- This part closes the top of a kiosk's column and carries the equipment head, 12 kg.
- Datum: column centre, x right, y rear, z = 0 at the face on which the head stands.
- The column's walls are 1.5 sheet, 330 wide and 240 deep outside (y = −120 to 120). Their upper edges end at z = −1.5.
- The rear door's outer face is at y = 120 and its top edge at z = −12.
- The head's flat floor covers y = −120 to 80, so a ledge stays open behind it. Wet cloths and spilled drinks reach that ledge; mains wiring lies below.
- Head fixing: M5 at (±138, −55) and (±138, 62), tightened from inside the head.
- Cables rise at (0, 40) through a grommet for a 50 hole.
- One per kiosk, 100 a year.

Water on the rear ledge decides the shape. A plate set between the walls would have its joint exactly where water stands. I lay the deck on top of the walls as a lid, 330 mm wide, and weld the seam all round.

At the rear it runs 6 mm past the column and turns down 10 mm. Water drips from that lip behind the door instead of creeping into the gap above it. The lip ends 2 mm over the door's top edge and stands 4.5 mm off its face, so the door opens freely.

It is 1.5 mm DC01 like the walls, which suits the weld, laser cut with a single fold. Four 5 mm holes take press-in M5 studs that point up, so the head is lowered onto them and its nuts go on from inside. The 50 mm hole lies under the head, away from the open ledge.

The model, in OpenSCAD:

```openscad
// Top deck. A lid on walls, jambs and front panel; its rear lip drips clear of the door. The neck's grommet closes the joint with the head's floor

$fn = 96;

SHEET = 1.5;
HEAD_BUSH = 50;
HALF = 165;
FRONT = -120;
REAR = 120;
DRIP = 6;  // the top deck runs out over door and jambs and turns down
DRIP_LIP = 10;
NECK_Y = 40;
HEAD_BOLTS = [for (x = [-138, 138], y = [-55, 62]) [x, y]];  // the nuts go on from inside the head
eps = 0.01;

function arc(centre, r, from, to, steps = $fn / 4) =
    [for (i = [0:steps])
        let (a = from + (to - from) * i / steps)
        centre + r * [cos(a), sin(a)]];

// The section of the folded sheet; the bend has an inside radius of one thickness.
module folded() {
    back = REAR + DRIP;
    bend = [back - 2 * SHEET, -2 * SHEET];
    polygon(concat(
        [[FRONT, 0], [FRONT, -SHEET]],
        arc(bend, SHEET, 90, 0),
        [[back - SHEET, -DRIP_LIP], [back, -DRIP_LIP]],
        arc(bend, 2 * SHEET, 0, 90)
    ));
}

// Holes through the deck, all of one diameter.
module holes(d, places) {
    for (p = places)
        translate([p[0], p[1], -SHEET - eps])
            cylinder(d = d, h = SHEET + 2 * eps);
}

difference() {
    rotate([90, 0, 90])
        linear_extrude(height = 2 * HALF, center = true)
            folded();
    holes(HEAD_BUSH, [[0, NECK_Y]]);
    holes(5, HEAD_BOLTS);
}
```
